A robot car for schools runs on four AA cells in series, each 13.7 to 14.5 mm thick and up to 50.5 mm long, and needs an open holder for them, 10,000 a year. It mounts on a 3 mm plate with two 3.4 mm holes, 44 mm apart across the car. From their midpoint there is room for 41 mm to either side, 32 mm forward and 29.5 mm back. Brass strips, 0.2 mm thick, with 7 mm eyes join the cells; 2.5 mm rivets with heads 0.5 mm high fix them and four springs, 8 mm long when free, which press each cell with 11 N when squeezed to 3.7 mm. Two 1.3 mm leads leave at the rear, from solder tags under the two outer rivets there; each tag's hole lies 5.1 mm outward of its rivet and 4.2 mm below it. Pupils change cells by hand, wall bumps must not throw them out, and a cell put in backwards must not make contact.

Cells have to snap in and stay, so the tray is polypropylene, which bends often without cracking. The four bays lie side by side, 63.5 x 58 mm outside.

Each bay is 14.6 mm wide for the thickest cell. Lips on the dividers and curled side walls narrow its mouth to 13 mm, which still holds the thinnest. The dividers stand free of the end walls, so they give way. Windows in the floor let the mould reach under the lips.

At each plus contact, a rib stands 0.5 mm proud of the rivet head. A cell's plus nub passes over it; the flat end of a reversed cell stops on it. A ramp above leads the cell past the strip's edge.

The screws are countersunk into pads under the cells. The middle of the side walls and dividers is cut down for fingers.

Each 1.5 mm end wall takes 4 x 11 = 44 N for months. Polypropylene creeps, so contact pressure after long storage must be tested.

The part in build123d (millimetres):

```python
"""Battery tray."""

from math import cos, radians, sin, sqrt, tan
from build123d import *

UP = (Align.CENTER, Align.CENTER, Align.MIN)
CUT = Mode.SUBTRACT
SIDES = (1, -1)
DRAFT = 0.6  # of moulded walls, degrees
M3_CLEAR = 3.4
SUNK_HEAD_D = 6.72
END_PLAY = 0.1
AXLE_HOLES_X = (0, 11, 33)
TRAY_W, TRAY_L, TRAY_H, TRAY_ROUND = 63.5, 58, 16, 6
TRAY_FLOOR, TRAY_END, TRAY_SIDE, TRAY_SIDE_H, TRAY_NOTCH_L, TRAY_NOTCH_H, TRAY_SLIT = 1.3, 1.5, 1.2, 14, 18, 8, 2.5
DIVIDER_T, DIVIDER_H, DIVIDER_LOW, DIVIDER_DIP, DIVIDER_RAMP, LINK_GAP, LINK_GAP_Z = 0.9, 14, 7, 24, 7, 1.2, 5
CELL_PITCH = 15.5
CELL_Z = 9.35
BAYS_X = [(k - 1.5) * CELL_PITCH for k in range(4)]
MINUS_ENDS = [(-1) ** k for k in range(len(BAYS_X))]  # the end of each bay that has the spring
TRAY_SCREW_PITCH = AXLE_HOLES_X[1] + AXLE_HOLES_X[2]
BAY_R, THROAT = (CELL_PITCH - DIVIDER_T) / 2, 13  # the throat between the lips holds the thinnest cell, 13.7
CATCH_OUT = BAY_R - THROAT / 2
CATCH_Y, CATCH_L, CATCH_Z, CATCH_LAND = 22, 6, 12.8, 0.3  # lips on the dividers
WINDOW_FOOT, WINDOW_TOP, WINDOW_DRAFT = 2.2, 1.4, 0.13  # windows in the floor, through which the mould reaches under the lips
GUARD_PROUD, GUARD_T, GUARD_H = 0.5, 1.2, 4.6  # a rib under each plus contact, which keeps a reversed cell off it
RAMP_W = 5  # a ramp above each plus contact leads the cell over the strip's edge
TRAY_PAD_D, TRAY_PAD_H, TRAY_RING_D, TRAY_RING_DEPTH = 9, 2.2, 8, 0.3
FRONT_HOLES, FRONT_SLOT_X, FRONT_SLOT_W, FRONT_SLOT_H = [(-17.6, 7), (-17.6, 11)], -1.6, 1.2, 8  # in the front wall, as (x, z)
STRIP_T = 0.2
STRIP_EYE_D = 7
STRIP_LIFT = 0.03
LEAD_TAG_L = 6.6
LEAD_TAG_TURN = 130
LEAD_HOLE_D = 1.6
RIVET_HEAD_H = 0.5
RIVET_HOLE_D = 2.6


def polar(r, angle):
    return r * cos(radians(angle)), r * sin(radians(angle))


BAY_END = TRAY_L / 2 - TRAY_END
DIVIDERS_X = [x + CELL_PITCH / 2 for x in BAYS_X[:-1]]
LEAD_HOLES = [(s * (BAYS_X[-1] + polar(LEAD_TAG_L, LEAD_TAG_TURN)[1]), CELL_Z + polar(LEAD_TAG_L, LEAD_TAG_TURN)[0]) for s in (-1, 1)]  # minus and plus, as (x, z)
WING_Y, WING_SPAN = (BAY_END - TRAY_SLIT + TRAY_NOTCH_L / 2) / 2, BAY_END - TRAY_SLIT - TRAY_NOTCH_L / 2
WING_TIP_Z = CELL_Z + sqrt(BAY_R ** 2 - (THROAT / 2) ** 2)
CATCHES = [(x + way * DIVIDER_T / 2, way, end * CATCH_Y) for x in DIVIDERS_X for way in SIDES for end in SIDES]  # wall, the way it looks, y
WINGS = [(s * (BAYS_X[-1] + BAY_R), -s, end * WING_Y) for s in SIDES for end in SIDES]


def tray_room():
    """The four bays, round their dividers, the pads under the cells and the ribs and ramps at the plus contacts."""
    pluses = [(x, -end) for x, end in zip(BAYS_X, MINUS_ENDS)]
    with BuildPart() as dividers:
        with BuildSketch(Plane.XY.offset(TRAY_FLOOR)):
            with Locations([(x, 0) for x in DIVIDERS_X]):
                Rectangle(DIVIDER_T + 2 * END_PLAY, TRAY_L)
        extrude(amount=DIVIDER_H - TRAY_FLOOR, taper=DRAFT)
        with BuildSketch(Plane.YZ):
            with Locations((0, DIVIDER_H)):
                Trapezoid(DIVIDER_DIP + 2 * DIVIDER_RAMP, DIVIDER_H - DIVIDER_LOW, 45, rotation=180, align=(Align.CENTER, Align.MIN))
        extrude(amount=TRAY_W, both=True, mode=CUT)
        with BuildSketch(Plane.XY.offset(LINK_GAP_Z)):  # they stand free of the end walls, to give way to a cell and to let the links pass
            with GridLocations(1, 2 * (BAY_END + LINK_GAP), 1, 2):
                Rectangle(TRAY_W, 4 * LINK_GAP)
        extrude(amount=TRAY_H, taper=-2 * DRAFT, mode=CUT)
    with BuildPart() as room:
        with BuildSketch(Plane.XY.offset(CELL_Z)):
            Rectangle(TRAY_W - 2 * TRAY_SIDE, 2 * BAY_END)
        extrude(amount=TRAY_FLOOR - CELL_Z, taper=DRAFT)
        with BuildSketch(Plane.XY.offset(CELL_Z)):
            Rectangle(TRAY_W - 2 * TRAY_SIDE, 2 * BAY_END)
        extrude(amount=TRAY_H, taper=-DRAFT)
        add(dividers.part, mode=CUT)
        with Locations([(s * TRAY_SCREW_PITCH / 2, 0, TRAY_FLOOR) for s in SIDES]):
            Cylinder(TRAY_PAD_D / 2, TRAY_PAD_H - TRAY_FLOOR, align=UP, mode=CUT)
        with Locations([(x, s * DIVIDER_DIP * 2 / 3, TRAY_FLOOR) for x in BAYS_X for s in SIDES]):  # the cells lie on two ribs each
            Box(TRAY_PAD_D / 2, TRAY_SIDE, TRAY_PAD_H - TRAY_FLOOR, align=UP, mode=CUT)
        with BuildSketch(Plane.XY.offset(TRAY_FLOOR)):
            with Locations([(x, end * BAY_END) for x, end in pluses]):
                Rectangle(GUARD_T, 2 * (STRIP_T + RIVET_HEAD_H + GUARD_PROUD))
        extrude(amount=GUARD_H - TRAY_FLOOR, taper=DRAFT, mode=CUT)
        foot = CELL_Z + STRIP_EYE_D / 2 + END_PLAY
        for x, end in pluses:
            with BuildSketch(Plane.YZ.offset(x)):
                ramp = [(-END_PLAY, foot), (STRIP_T - 2 * STRIP_LIFT, foot + STRIP_T), (-END_PLAY, TRAY_H - END_PLAY)]
                Polygon(*[(end * (BAY_END - out), z) for out, z in ramp[::-end]], align=None)
            extrude(amount=RAMP_W / 2, both=True, mode=CUT)
    return room.part


def catch_windows():
    """Under each lip and wing, a window through the floor."""
    with BuildPart() as windows:
        for places, length, top in ((CATCHES, CATCH_L, CATCH_Z), (WINGS, WING_SPAN, WING_TIP_Z)):
            for x, way, y in places:
                for z, back, out, l in ((0, WINDOW_DRAFT, WINDOW_FOOT, length + WINDOW_TOP), (top, 0, WINDOW_TOP, length)):
                    with BuildSketch(Plane.XY.offset(z)):
                        with Locations((x + way * (out - back) / 2, y)):
                            Rectangle(out + back, l)
                loft()
    return windows.part


def wing_section(s):
    """A side wall's top, which curls over the outer cell at its full thickness; the origin is on the cell's axis."""
    outer, top, tip = BAY_R + TRAY_SIDE, TRAY_SIDE_H - CELL_Z, WING_TIP_Z - CELL_Z
    with BuildSketch() as section:
        with BuildLine():
            crest = (s * sqrt(outer ** 2 - top ** 2), top)
            RadiusArc((s * BAY_R, 0), (s * THROAT / 2, tip), -s * BAY_R)
            Polyline((s * THROAT / 2, tip), (s * THROAT / 2, tip + CATCH_LAND), (crest[0] - s * CATCH_LAND, top), crest)
            RadiusArc(crest, (s * outer, 0), s * outer)
            Line((s * outer, 0), (s * BAY_R, 0))
        make_face()
    return section.sketch


def end_openings(end):
    """What pierces an end wall: the rivets' holes in their rings, and the leads' holes or the front's holes and slot."""
    with BuildPart() as openings:
        wall = Plane.XZ.offset(-end * TRAY_L / 2)
        with BuildSketch(wall):
            with Locations([(x, CELL_Z) for x in BAYS_X]):
                Circle(RIVET_HOLE_D / 2)
            with Locations(LEAD_HOLES if end > 0 else FRONT_HOLES):
                Circle(LEAD_HOLE_D / 2)
            if end < 0:
                with Locations((FRONT_SLOT_X, CELL_Z)):
                    SlotOverall(FRONT_SLOT_H, FRONT_SLOT_W, rotation=90)
        extrude(amount=end * (TRAY_END + 2 * END_PLAY))
        with BuildSketch(wall):
            with Locations([(x, CELL_Z) for x in BAYS_X]):
                Circle(TRAY_RING_D / 2)
        extrude(amount=end * TRAY_RING_DEPTH)
    return openings.part


with BuildPart() as tray:
    with BuildSketch(Plane.XZ) as end:
        Trapezoid(TRAY_W + 2 * CELL_Z * tan(radians(DRAFT)), TRAY_H, 90 - DRAFT, align=(Align.CENTER, Align.MIN))
        fillet(end.vertices().group_by(Axis.Y)[-1], TRAY_ROUND)
    extrude(amount=TRAY_L / 2, both=True)
    add(tray_room(), mode=CUT)
    for s in SIDES:  # the side walls have a notch for a finger, and a slit at each end wall that frees their wings
        with BuildSketch(Plane.YZ.offset(s * TRAY_W / 2)):
            with Locations((0, CELL_Z)):
                Trapezoid(2 * BAY_END + 2 * TRAY_H * tan(radians(DRAFT)), TRAY_H, 90 - DRAFT, rotation=180, align=(Align.CENTER, Align.MAX))
                Trapezoid(TRAY_NOTCH_L, CELL_Z - TRAY_NOTCH_H, 45, rotation=180, align=(Align.CENTER, Align.MIN))
        extrude(amount=2 * TRAY_SIDE, both=True, mode=CUT)
    add(catch_windows(), mode=CUT)
    for x, way, y in WINGS:
        with BuildPart() as wing:
            extrude(Plane.XZ.offset(-y) * Pos(x + way * BAY_R, CELL_Z) * wing_section(-way), WING_SPAN / 2, both=True)
            with BuildSketch(Plane.YZ.offset(x)):
                with Locations((y, CELL_Z)):
                    Trapezoid(WING_SPAN, TRAY_H, 80, align=(Align.CENTER, Align.MIN))
            extrude(amount=TRAY_ROUND, both=True, mode=Mode.INTERSECT)
    for x, way, y in CATCHES:
        with BuildSketch(Plane.XZ.offset(-y)):
            lip = [(-END_PLAY, CATCH_Z), (CATCH_OUT, CATCH_Z), (CATCH_OUT, CATCH_Z + CATCH_LAND), (-END_PLAY, DIVIDER_H)]
            Polygon(*[(x + way * out, z) for out, z in lip[::way]], align=None)
        extrude(amount=CATCH_L / 2, both=True)
    with Locations([(s * TRAY_SCREW_PITCH / 2, 0, TRAY_PAD_H) for s in SIDES]):
        CounterSinkHole(M3_CLEAR / 2, SUNK_HEAD_D / 2, TRAY_PAD_H, 90)
    for s in SIDES:
        add(end_openings(s), mode=CUT)

result = tray.part
```
